- Fixed foot and column of a robot arm. Heights are from its underside, positions from the vertical main axis.
- Stand: M16 screws on a 240 mm square; 10 mm pins 133 mm to either side.
- Reducer: output face at 188 mm, 150 mm pilot, nine M10 on a 120 mm circle, screwed from below; 8 mm clocking pin 60 mm to the rear. Its case turns: 182 mm across from 194 mm up, with a wider flange from 208 mm.
- A fixed cable tube, 48 mm across, stands on the axis.
- Inside, the cables need one slack loop in a round space 190 mm across.
- Rear: connector plate 170 x 130 mm, its middle at 80 mm, 228 mm back; M5 on 158 x 118 mm.
- Crash stop: its foot, 66 x 36 mm, sits at 148 mm, 151 mm back. Two M10, 44 mm apart from front to rear, hold it. It takes 40 kN sideways.
- Small fittings: M14 air union and M6 earth screw in the cable box's left wall, battery box on its right wall; M20 vent and M8 grease plug in the column; cable bracket under the roof on two M5; a 5 mm zeroing key enters the top rim.
- Tilting 2.1 kN m at peak. IP54.
- 300 a year.

Foot, hollow column and cable box in one piece call for a casting, and 300 a year suits sand. I choose ductile iron: it is stiff, it yields before it cracks under the stop's blow, and its weight does no harm at the bottom.

The column is 234 mm across at the foot with an 11 mm wall, which leaves over 200 mm inside for the loop. Where the ring is whole, 2.1 kN m gives about 5 MPa, so casting and stiffness set the wall, not strength. One core forms the column and the box, and the outside leans 1.2° so that the pattern draws.

The roof is 20 mm thick under the reducer. A 4 mm deep seat centres the pilot, and an O-ring groove lies inside the screw circle, so grease can't reach the holes.

The stop's foot stands in a milled pocket 10 mm deep. The pocket's wall takes the 40 kN, so the screws have to hold the block against tipping but carry no shear.

CAD program (build123d, mm):

```python
"""Base."""

import functools
import math
from typing import NamedTuple
from build123d import *

PITCH = {2: 0.4, 3: 0.5, 4: 0.7, 5: 0.8, 6: 1, 8: 1.25, 10: 1.5, 12: 1.75, 14: 1, 16: 2, 20: 1.5, 25: 1.5, 32: 1.5}  # 14 and 20 to 32: the fine threads of fittings
TAP_DRILL = {3: 2.5, 4: 3.3, 5: 4.2, 6: 5, 8: 6.8, 10: 8.5, 12: 10.2, 14: 13, 16: 14, 20: 18.5, 25: 23.5}
CLEARANCE = {3: 3.4, 4: 4.5, 5: 5.5, 6: 6.6, 8: 9, 10: 11, 12: 13.5, 16: 18}
COUNTERBORE = {3: 6, 4: 8, 5: 10, 6: 11, 8: 15, 10: 18}
WASHER = {4: (4.3, 9, 0.8), 5: (5.3, 10, 1), 6: (6.4, 12, 1.6), 10: (10.5, 20, 2), 12: (13, 24, 2.5), 16: (17, 30, 3)}  # ISO 7089
POINT = 140
LEAD_IN = 0.5  # chamfer at every seat and spigot
SPOT_DEPTH = 1.5  # of the spot face under a small screw's head, through the cast skin
STOCK = 3  # machining stock on castings
DRAFT = 1.2  # walls lean this much from the parting
PRESS = 0.02  # seats of dowels and bearing rings are this much under size
PLAY = 0.02  # the large milled seats are cut to the middle of H7
DIAMOND_SEAT = (1.5, 1.2)
FIT = True  # marks a step of a bore that centres something: H7
WAYS = {"+X": (1, 0, 0), "-X": (-1, 0, 0), "+Y": (0, 1, 0), "-Y": (0, -1, 0), "+Z": (0, 0, 1), "-Z": (0, 0, -1)}
FLIP = Rot(180, 0, 0)


def facing(out, level, u=0, v=0):
    """A place on the face at that level, with z along out. u and v are the two other axes, in the order x, y, z."""
    origin = {"X": (level, u, v), "Y": (u, level, v), "Z": (u, v, level)}[out[1]]
    return Location(Plane(origin, (0, 1, 0) if out[1] == "X" else (1, 0, 0), WAYS[out]))


def on(out, level, places):
    return [facing(out, level, *place) for place in places]


def polar(r, angle, centre=(0, 0)):
    return (centre[0] + r * math.cos(math.radians(angle)), centre[1] + r * math.sin(math.radians(angle)))


def ring(pcd, count, first=0, centre=(0, 0)):
    return [polar(pcd / 2, first + 360 * k / count, centre) for k in range(count)]


def corners(du, dv, centre=(0, 0)):
    return [(centre[0] + a * du / 2, centre[1] + b * dv / 2) for a, b in ((1, 1), (-1, 1), (-1, -1), (1, -1))]


def radial(r, angle, z):
    """A place on a cylinder about z, with its own z pointing outward."""
    return Rot(0, 0, angle) * Pos(r, 0, z) * Rot(0, 90, 0)


def slope(length, angle=DRAFT):
    return length * math.tan(math.radians(angle))


class Holes(NamedTuple):
    """Like holes. seats: their mouths. core: depth of the drilled hole under a blind thread or a reamed length. sunk: a counterbore (d, depth)."""

    seats: list
    kind: str
    d: float
    depth: float
    core: float = 0
    sunk: tuple = ()
    point: float = POINT

    @property
    def drill(self):
        return TAP_DRILL[self.d] if self.kind == "tap" else round(self.d - 0.2, 1) if self.kind == "ream" else self.d

    def profile(self):
        r, core = self.d / 2, self.drill / 2
        mouth = [(self.sunk[0] / 2, 0), (self.sunk[0] / 2, -self.sunk[1]), (r, -self.sunk[1])] if self.sunk else [(r, 0)]
        foot = [(core, -self.depth), (core, -self.core), (0, -self.core - slope(core, 90 - self.point / 2))] if self.core else [(0, -self.depth)]
        return list(dict.fromkeys([(0, 0), *mouth, (r, -self.depth), *foot]))


def tapped(seats, m, depth, blind=True):
    return Holes(seats, "tap", m, depth, depth + 2 * PITCH[m] if blind else 0)


class Bolts(NamedTuple):
    """A set of screws. seats: under the heads. grip: from there to the tapped piece. through: that piece's thickness, if it is tapped through."""

    seats: list
    m: int
    length: float
    grip: float
    sunk: float = 0
    through: float = 0
    head: str = "ISO4762"

    def within(self, place):
        return self._replace(seats=[place.inverse() * seat for seat in self.seats])

    def lowered(self, by):
        return [seat * Pos(0, 0, -by) for seat in self.seats]

    @property
    def clearance(self):
        return Holes(self.lowered(-self.sunk), "drill", CLEARANCE[self.m], self.sunk + self.grip, sunk=(COUNTERBORE[self.m], self.sunk) if self.sunk else ())

    @property
    def thread(self):
        depth = self.through or math.ceil(self.length - self.grip + 1.5 * PITCH[self.m])
        return tapped(self.lowered(self.grip), self.m, depth, not self.through)

    @property
    def places(self):
        return [(seat.position.X, seat.position.Y) for seat in self.seats]


class Pins(NamedTuple):
    """Dowels that clock a joint. seats: in the face of the piece that they are pressed into, by half their length; the other piece slides on.
    relief: a diamond pin's head is relieved along this angle."""

    seats: list
    d: float
    length: float
    relief: float | None = None

    def within(self, place):
        return self._replace(seats=[place.inverse() * seat for seat in self.seats])

    def holes(self, seats, d, through):
        return Holes(seats, "ream", d, through) if through else Holes(seats, "ream", d, self.length / 2 + 1, self.length / 2 + 2.5)

    def tight(self, through=0):
        return self.holes(self.seats, self.d - PRESS, through)._replace(sunk=() if self.relief is None else (self.d + DIAMOND_SEAT[0], DIAMOND_SEAT[1]))

    def sliding(self, through=0):
        return self.holes([seat * FLIP for seat in self.seats], self.d, through)


def diamond(out, level, place, d, length, pilot=(0, 0)):
    """A pin that only clocks a joint: it is relieved toward the pilot or round dowel that locates it, so that their distance needn't match."""
    seat = facing(out, level, *place)
    x, y, _ = (seat.inverse() * facing(out, level, *pilot)).position
    return Pins([seat], d, length, math.degrees(math.atan2(y, x)))


class Notch(NamedTuple):
    """Half of a zero mark: a slot in a machined face, from at out through the rim along x. At the axis's zero one key enters the notches of both links."""

    at: Location
    length: float


NOTCH_W, NOTCH_DEPTH = 5, 3


def notch(face, angle, r, rim):
    return Notch(face * Rot(0, 0, angle) * Pos(r, 0), rim - r)


class Bore(NamedTuple):
    """A stepped bore at a mouth: (d, depth, fit) for each step. Fits have a lead-in."""

    at: Location
    steps: list

    def profile(self):
        points, top = [(0, 0)], 0
        for d, depth, fit in self.steps:
            points += [(d / 2 + LEAD_IN, -top), (d / 2, -top - LEAD_IN)] if fit else [(d / 2, -top)]
            points.append((d / 2, -depth))
            top = depth
        return [*points, (0, -top)]

    def cored(self, count):
        """The core that leaves stock in the first steps, from well outside the mouth."""
        ends = [(d - 2 * STOCK, STOCK - depth) for d, depth, _ in self.steps[:count]]
        return [(d, start, end) for (d, end), start in zip(ends, [4 * STOCK] + [end for _, end in ends])]


def bore(out, level, centre, *steps):
    """Steps as (d, the level at which it ends) or (d, level, FIT)."""
    return Bore(facing(out, level, *centre), [(d, abs(end - level), bool(fit)) for d, end, *fit in steps])


class Groove(NamedTuple):
    """The room of an O-ring of that bore, squeezed 23%: a face groove, or the corner of a seat."""

    at: Location
    ring: float
    cord: float = 3
    width: float = 4
    depth: float = 2.3

    def profile(self):
        inner, outer = (self.ring + self.cord - self.width) / 2, (self.ring + self.cord + self.width) / 2
        return [(inner, 0), (outer, 0), (outer, -self.depth), (inner, -self.depth)]

    @property
    def seat(self):
        return self.at * Pos(0, 0, -self.depth / 2)


PLUG_M, PLUG_L, PLUG_WASHER = 8, 12, (8.2, 14, 1)  # a grease plug seals on a soft copper washer, DIN 7603 A, renewed at each filling
PLUG_SPOT = (18, 2)  # the washer's seat in a cast wall, left bare of paint: across, deep


def grease_plugs(seats, sunk=0, through=0):
    """Plugs on their washers. sunk: the depth of the spot faces under the seats."""
    return Bolts([at * Pos(0, 0, PLUG_WASHER[2] - sunk) for at in seats], PLUG_M, PLUG_L, PLUG_WASHER[2], through=through, head="ISO7380")


class Reducer(NamedTuple):
    """z = 0 is the output's face, and the unit lies below it. Each part is a list of rounds (d, from, to)."""

    name: str
    ratio: float
    case: list
    output: list
    input: list
    hollow: float
    grams: tuple

    @property
    def pilot(self):
        return self.case[0][0]

    @property
    def flange(self):
        return self.case[1][0]


REDUCER1 = Reducer("hollow cycloidal reducer RV-50C 32.54:1 with angular-contact main bearings and lip seal", 32.54, [(182, -6, -62), (222, -20, -46)],
                   [(150, 0, -68), (170, -22, -44)], [(62, -8, -68.5), (70, -30, -40), (96, -68.5, -75), (60 + PRESS / 2, -75, -102.5)], 52, (6000, 7700, 900))
TOP_T = 20
FOOT_W, FOOT_PLATE, FOOT_CORNER = 290, 20, 25
BASE_PARTING, BASE_TOP, BASE_ROOF = 12, 206, 168
COLUMN_R, BASE_WALL = 117, 11  # wall
BOX_X, BOX_W, BOX_TOP = -228, 180, 148
BOX_WALL = 16
BOX_ROOM = (BOX_W - 2 * BOX_WALL, 108)
BOX_MID = (BASE_PARTING + BOX_TOP) / 2
FOOT_SEAT = FOOT_PLATE - 2
FOOT_BOLTS = Bolts(on("+Z", FOOT_SEAT + WASHER[16][2], corners(240, 240)), 16, 40, FOOT_SEAT + WASHER[16][2], through=TOP_T)
FOOT_SPOTS = Holes(on("+Z", FOOT_PLATE, FOOT_BOLTS.places), "spot", 34, FOOT_PLATE - FOOT_SEAT)
FOOT_DOWEL, FOOT_DOWELS = 10, [(0, 133), (0, -133)]
R1_Z = 188  # reducer 1
TUBE1 = (48, 42, 298)  # outside, inside, top
BASE_SEAT = bore("+Z", BASE_TOP, (0, 0), (REDUCER1.pilot + 4, R1_Z + 4), (REDUCER1.output[0][0] + PLAY, R1_Z, FIT), (82, R1_Z - 3), (TUBE1[0], BASE_ROOF, FIT))
BASE_GROOVE = Groove(facing("+Z", R1_Z), 90)  # inside the screws, so that no grease reaches their holes
R1_OUTPUT_BOLTS = Bolts(on("-Z", BASE_ROOF, ring(120, 9)), 10, 40, R1_Z - BASE_ROOF)
ROOF_SPOTS = Holes(R1_OUTPUT_BOLTS.seats, "spot", 22, WASHER[10][2])
R1_OUTPUT_PIN = diamond("+Z", R1_Z, polar(60, 180), 8, 20)
OUTLET_ANGLE, OUTLET_R, OUTLET_Z = 20, 36, 178
OUTLET_WELL = Holes(on("+Z", R1_Z - 3, [polar(OUTLET_R, OUTLET_ANGLE)]), "drill", 8, 11, 11)
OUTLET_SPOT = Holes([radial(COLUMN_R, OUTLET_ANGLE, OUTLET_Z)], "spot", PLUG_SPOT[0], slope(OUTLET_Z - BASE_PARTING) + PLUG_SPOT[1])
BASE_OUTLET = grease_plugs(OUTLET_SPOT.seats, OUTLET_SPOT.depth)
ZERO1_ANGLE = 121
BASE_NOTCH = notch(facing("+Z", BASE_TOP), ZERO1_ANGLE, 106, COLUMN_R)
DOG1_R, STOP_L, STOP_W, STOP_Z = 152, (66, 26), (36, 22), (BOX_TOP, 174, 204)  # foot and head; z: seat, step, top
STOP_X, STOP_CORNER, STOP_POCKET, STOP_PLAY = 1 - DOG1_R, 7, 10, 0.06
STOP_PAD, STOP_BOSS_Z = (STOP_X - 42, -116, 56), 124  # from, to, width
STOP_BOLTS = Bolts(on("+Z", STOP_Z[1], [(STOP_X - 22, 0), (STOP_X + 22, 0)]), 10, 45, STOP_Z[1] - STOP_Z[0], through=STOP_Z[0] - STOP_BOSS_Z)
VENT_M = 20
VENT_AT = Rot(0, 0, 212) * Pos(COLUMN_R, 0, BASE_PARTING) * Rot(0, -DRAFT, 0) * facing("+X", 0, 0, 154)
GASKET_GAP = 1.3
PANEL_T = 4
PANEL_AT = facing("-X", BOX_X - GASKET_GAP, 0, BOX_MID) * Rot(0, 0, 180)
PANEL_BOLTS = Bolts([PANEL_AT * Pos(x, y, PANEL_T) for x, y in corners(158, 118)], 5, 14, PANEL_T + GASKET_GAP, head="ISO7380")
LEFT_WALL = Pos(0, BOX_W / 2, BASE_PARTING) * Rot(DRAFT, 0, 0)
RIGHT_WALL = Pos(0, -BOX_W / 2, BASE_PARTING) * Rot(-DRAFT, 0, 0)
AIR_M = 14
AIR_INLET = LEFT_WALL * facing("+Y", 0, -185, 60)
EARTH_SPOT = Holes([LEFT_WALL * facing("+Y", 0, -205, 44)], "spot", 18, SPOT_DEPTH)  # left bare of paint
EARTH_BOLT = Bolts([EARTH_SPOT.seats[0] * Pos(0, 0, -SPOT_DEPTH)], 6, 35, 0, through=BOX_WALL - SPOT_DEPTH + 1, head="ISO4017")  # threaded to its head
BATTERY_AT = RIGHT_WALL * facing("-Y", 0, -184, 68)
BOX_PILLARS = [(8, -47), (8, 47)]
BOARD_HOLES = corners(48, 68)
BATTERY_LEAD = (-14, -46)
LEAD_BUSH = (4, 10, 14, 1.5)
STUD_L = 6
BRACKET_T = 3
BRACKET_SCREWS = Bolts(on("+Z", BRACKET_T, [(16, -14), (16, 14)]), 5, 12, BRACKET_T)
BASE_BRACKET_AT = Pos(-66, 0, BASE_ROOF) * Rot(0, 180, 0)
BASE_BRACKET_BOLTS = BRACKET_SCREWS.within(BASE_BRACKET_AT.inverse())
BASE_JIG_HOLES = [
    tapped([VENT_AT], VENT_M, 20), tapped([AIR_INLET], AIR_M, 18, False), EARTH_BOLT.thread, Holes([BATTERY_AT * Pos(*BATTERY_LEAD)], "drill", LEAD_BUSH[1], 24),
    tapped([BATTERY_AT * Pos(x, y) for x, y in BOX_PILLARS], 4, STUD_L + 2), tapped([BATTERY_AT * Pos(x, y) for x, y in BOARD_HOLES], 3, STUD_L + 1), BASE_BRACKET_BOLTS.thread,
    BASE_OUTLET.thread._replace(core=75)]


def turned(profile):
    """The solid that a profile of (r, z) sweeps about z."""
    return Solid.revolve(Face(Wire.make_polygon([(r, 0, z) for r, z in profile])), 360, Axis.Z)


def half_section(profile, *fillets):
    """A profile of (r, z) as a sketch to revolve about z; fillets: (index of the corner, radius)."""
    with BuildSketch(Plane.XZ) as sketch:
        Polygon(*profile, align=None)
        for index, radius in fillets:
            fillet(sketch.vertices().sort_by_distance(profile[index])[0], radius)
    return sketch.sketch


def rounds(steps, grow=0.0):
    """One solid of rounds (d, from, to) about z."""
    first, *others = [Solid.make_cylinder(d / 2 + grow, abs(b - a) + 2 * grow, Plane.XY.offset(min(a, b) - grow)) for d, a, b in steps]
    return first.fuse(*others).clean() if others else first


def core(bore, count):
    """The core for the first steps of a bore, with round edges and draft on its print."""
    steps = bore.cored(count)
    profile = [(0, steps[0][1]), (steps[0][0] / 2 - slope(steps[0][1], 2), steps[0][1]), (steps[0][0] / 2, STOCK)]
    for (d, _, end), (next_d, _, _) in zip(steps, [*steps[1:], (0, 0, 0)]):
        profile += [(d / 2, end), (next_d / 2, end)]
    with BuildPart() as part:
        revolve(half_section(profile, *[(k, STOCK) for k in range(3, len(profile), 2)]), Axis.Z)
    return bore.at * part.solid()


def block(x0, x1, y0, y1, z0, z1):
    return Solid.make_box(x1 - x0, y1 - y0, z1 - z0, Plane((x0, y0, z0)))


def outline(points, radius):
    """A polygon with round corners."""
    with BuildSketch() as sketch:
        Polygon(*points, align=None)
        fillet(sketch.vertices(), radius)
    return sketch.sketch


def rectangle(width, height, radius, centre=(0, 0)):
    return outline(corners(width, height, centre), radius)


def drafted(sketch, height, edge=0.0, draft=DRAFT):
    """The sketch drawn up from the parting with draft, its top edge rounded."""
    face = sketch.face()
    with BuildPart() as part:
        extrude(face if face.normal_at().Z > 0 else -face, height, taper=draft)
        if edge:
            fillet(part.edges().group_by(Axis.Z)[-1], edge)
    return part.solid()


def cut(*features):
    """Takes holes, bores and grooves out of the piece that is being built."""
    tools = [place * tool for feature in features for tool in [turned(feature.profile())] for place in getattr(feature, "seats", None) or [feature.at]]
    add(tools, mode=Mode.SUBTRACT)


def mark(*notches):
    """Cuts zero marks into the piece that is being built."""
    end = rounds([(NOTCH_W, 0, -NOTCH_DEPTH)])
    add([each.at * tool for each in notches for tool in (end, block(0, each.length + 1, -NOTCH_W / 2, NOTCH_W / 2, -NOTCH_DEPTH, 0))], mode=Mode.SUBTRACT)


def blend(piece, feature, radius, where=lambda edge: True):
    """Adds a feature to the casting that is being built, and rounds the inside corners that it makes."""
    add(feature)
    fillet([edge for edge in piece.edges(Select.NEW) if where(edge)], radius)


def face_off(out, level):
    """Takes the stock off a face of the piece that is being built."""
    add(facing(out, level) * block(-1000, 1000, -1000, 1000, 0, 100), mode=Mode.SUBTRACT)


def mouth(d, z, way, size=LEAD_IN):
    """The two points of a lead-in at the end z of a bore that lies toward way."""
    return [(d / 2 + size, z), (d / 2, z + way * size)]


def column_r(z):
    return COLUMN_R - slope(z - BASE_PARTING)


@functools.cache
def base_skin():
    """The outside as cast: foot, column and connector box."""
    top, box_rear, parting = BASE_TOP + STOCK, BOX_X - 2 * STOCK, Pos(0, 0, BASE_PARTING)
    foot = rectangle(FOOT_W, FOOT_W, FOOT_CORNER)
    box = drafted(rectangle(-box_rear - 40, BOX_W, 5, (box_rear / 2 - 20, 0)), BOX_TOP - BASE_PARTING, 4)
    pad = drafted(rectangle(100, STOP_PAD[2], 6, (STOP_PAD[0] + 50, 0)), STOP_POCKET + STOCK + 1, draft=5)
    with BuildPart() as skin:
        revolve(half_section([(0, BASE_PARTING), (COLUMN_R, BASE_PARTING), (column_r(top), top), (0, top)]), Axis.Z)
        blend(skin, parting * box, 5, lambda edge: edge.center().Z > FOOT_PLATE)
        blend(skin, parting * drafted(foot, FOOT_PLATE - BASE_PARTING, 2), 6, lambda edge: abs(edge.center().Z - FOOT_PLATE) < 0.01)
        blend(skin, Pos(0, 0, BOX_TOP - 1) * pad, 2)
        add(parting * drafted(foot, BASE_PARTING + STOCK).mirror(Plane.XY))
    return skin.solid()


@functools.cache
def base_room():
    """The core: the column's inside, the connector box and the hole for the cable tube."""
    with BuildPart() as room:
        window = [(y - math.copysign(slope(z - BASE_PARTING), y), z) for y, z in corners(*BOX_ROOM, (0, BOX_MID))]
        extrude(Plane.YZ.offset(BOX_X - 4 * STOCK) * outline(window, 14), -BOX_X - 40, dir=(1, 0, 0))
        add(Pos(0, 0, BOX_TOP) * FLIP * drafted(rectangle(120, STOP_PAD[2], 12, (STOP_PAD[0] + 60, 0)), BOX_TOP - STOP_BOSS_Z, 4, 15), mode=Mode.SUBTRACT)
        revolve(half_section([(0, -4 * STOCK), (COLUMN_R - BASE_WALL, -4 * STOCK), (column_r(BASE_ROOF) - BASE_WALL, BASE_ROOF), (0, BASE_ROOF)], (2, 8)), Axis.Z)
        add([core(BASE_SEAT, 2), rounds([(TUBE1[0] - 2 * STOCK, BASE_ROOF - 1, BASE_TOP)])])
    return room.solid()


BASE_HOLES = [Holes(on("-Z", 0, FOOT_BOLTS.places), "drill", CLEARANCE[16], FOOT_PLATE), Holes(on("-Z", 0, FOOT_DOWELS), "ream", FOOT_DOWEL, FOOT_PLATE),
              Holes(on("+Z", R1_Z, R1_OUTPUT_BOLTS.places), "drill", CLEARANCE[10], R1_OUTPUT_BOLTS.grip), R1_OUTPUT_PIN.tight(), OUTLET_WELL, STOP_BOLTS.thread, PANEL_BOLTS.thread]


def stop_outline(step, play=0.0):
    return rectangle(STOP_L[step] + play, STOP_W[step] + play, (STOP_CORNER, 3)[step] + play / 2, (STOP_X, 0))


with BuildPart() as base:
    add(base_skin())
    add(base_room(), mode=Mode.SUBTRACT)
    face_off("-Z", 0)
    face_off("+Z", BASE_TOP)
    face_off("-X", BOX_X)
    add(block(STOP_PAD[0] - 1, STOP_PAD[1], -STOP_PAD[2], STOP_PAD[2], STOP_Z[0] + STOP_POCKET, STOP_Z[1]), mode=Mode.SUBTRACT)
    extrude(Pos(0, 0, STOP_Z[0]) * stop_outline(0, STOP_PLAY), STOP_POCKET, dir=(0, 0, 1), mode=Mode.SUBTRACT)
    cut(BASE_SEAT, BASE_GROOVE, FOOT_SPOTS, ROOF_SPOTS, EARTH_SPOT, OUTLET_SPOT)
    cut(*BASE_HOLES, *BASE_JIG_HOLES)
    mark(BASE_NOTCH)

result = base.part
```
